The camera's tilt needs a hard stop at each end, 4° past its ±120° range; the axis also takes its zero from them. A hardened pin, 8 mm across, turns with the tilt arm at radius 42.5 mm. I need the fixed piece that it meets.

Datum: the tilt axis, and the outer face of the fixed reducer's flange. Angle 0 is where the pin stands at zero tilt.
- The flange is 93 mm across; the reducer's body, 72 mm across, rises from it.
- Flange screws, M5, stand on an 82 mm circle every 60°, two of them at 150° and 210°.
- The pin's tip passes 8 mm above the flange.
- The arm's hub turns 26 mm above the flange, inside a recess of 52 mm radius.

The drive can press the pin on with 107 N m. Three a year.

107 N m at 42.5 mm is 2.5 kN, on a piece that must fit a narrow ring round the reducer. A curved block under two of the flange's own screws needs no new holes. It is milled from 6061-T6, outline and holes from one side.

The block spans 101° about the point opposite the pin. Its end lies 50.5° from that point and the pin's half width adds 5.4°, so contact comes at 180 − 55.9 = 124°, both ways.

Radii of 37 and 48 mm leave 1 mm to the reducer's body and 4 mm to the hub's recess. A height of 19 mm gives the pin 11 mm to bear on, and the screw heads still pass 2 mm under the hub.

The 5.5 mm holes leave only 1.25 mm of wall on the inside. The thrust runs through the 4.25 mm outside them, and almost 12 mm of solid metal stands between each hole and its end.

The model, in build123d:

```python
"""Tilt stop. Lies on the tilt reducer's flange, under two of its screws; the tilt arm's pin meets its ends.
z = 0 is the flange's outer face, and the block rises from it toward -z; the brief's angle 0, the pin at zero tilt, lies at -60 degrees here"""

import math
from types import SimpleNamespace as Sizes
from build123d import *

CLEAR = {3: 3.4, 4: 4.5, 5: 5.5, 6: 6.6, 8: 9, 10: 11, 12: 13.5}
TILT_STOP_R = (37, 48)
TILT_STOP_SPAN = 101
TILT_STOP_H = 19
TILT_PIN_ANGLE = 30
WAVES = {
    32: Sizes(od=138, flange=14, body=113, reach=54, pilot=90, spigot=8, pcd=125, bolts=8, bolt=6, out=78, out_pcd=55, out_bolts=8, out_bolt=10, shaft=15, stub=87, bore=0, centre=26, key=5),
    25: Sizes(od=113, flange=12, body=86, reach=45, pilot=67, spigot=7, pcd=100, bolts=8, bolt=5, out=62, out_pcd=42, out_bolts=6, out_bolt=8, shaft=15, stub=96, bore=0, centre=20, key=5),
    "hollow 25": Sizes(od=113, flange=12, body=86, reach=45, pilot=67, spigot=7, pcd=100, bolts=8, bolt=5, out=62, out_pcd=46, out_bolts=6, out_bolt=6, shaft=38, stub=26, bore=29, centre=29, key=5),
    20: Sizes(od=93, flange=10, body=72, reach=38, pilot=56, spigot=6, pcd=82, bolts=6, bolt=5, out=50, out_pcd=36, out_bolts=6, out_bolt=5, shaft=25, stub=26, bore=18, centre=18, key=4),
    14: Sizes(od=73, flange=8, body=56, reach=32, pilot=38, spigot=5, pcd=65, bolts=6, bolt=4, out=36, out_pcd=23, out_bolts=6, out_bolt=4, shaft=16, stub=4, bore=0, centre=0, key=0)}


def polar(r, angle):
    return r * math.cos(math.radians(angle)), r * math.sin(math.radians(angle))


def circle(d, count, start=None):
    return [polar(d / 2, (180 / count if start is None else start) + 360 * k / count) for k in range(count)]


def both(v):
    return -v, v


CENTRE = [(0, 0)]
TILT_CASE_SCREWS = circle(WAVES[20].pcd, WAVES[20].bolts, 90)  # the first two hold the tilt's stop as well
STANDING, CUT = (Align.CENTER, Align.CENTER, Align.MIN), Mode.SUBTRACT


def boss(d, z0, z1, at=CENTRE, mode=Mode.ADD):
    with Locations(*[(x, y, min(z0, z1)) for x, y in at]):
        Cylinder(d / 2, abs(z1 - z0), align=STANDING, mode=mode)


def bore(d, z0, z1, at=CENTRE):
    boss(d, z0, z1, at, CUT)


def slab(sketch, z0, z1, mode=Mode.ADD):
    extrude(Pos(0, 0, z0) * sketch, amount=z1 - z0, dir=(0, 0, 1), mode=mode)


def sector(radii, middle, span):
    """A piece of a ring, with radial ends."""
    with BuildSketch() as shape:
        with BuildLine():
            for r in radii:
                CenterArc((0, 0), r, middle - span / 2, span)
            for a in both(span / 2):
                Line(*[polar(r, middle + a) for r in radii])
        make_face()
    return shape.sketch


with BuildPart() as stop:
    slab(sector(TILT_STOP_R, 90 + TILT_PIN_ANGLE, TILT_STOP_SPAN), -TILT_STOP_H, 0)
    bore(CLEAR[5], -TILT_STOP_H, 0, TILT_CASE_SCREWS[:2])

result = stop.part
```
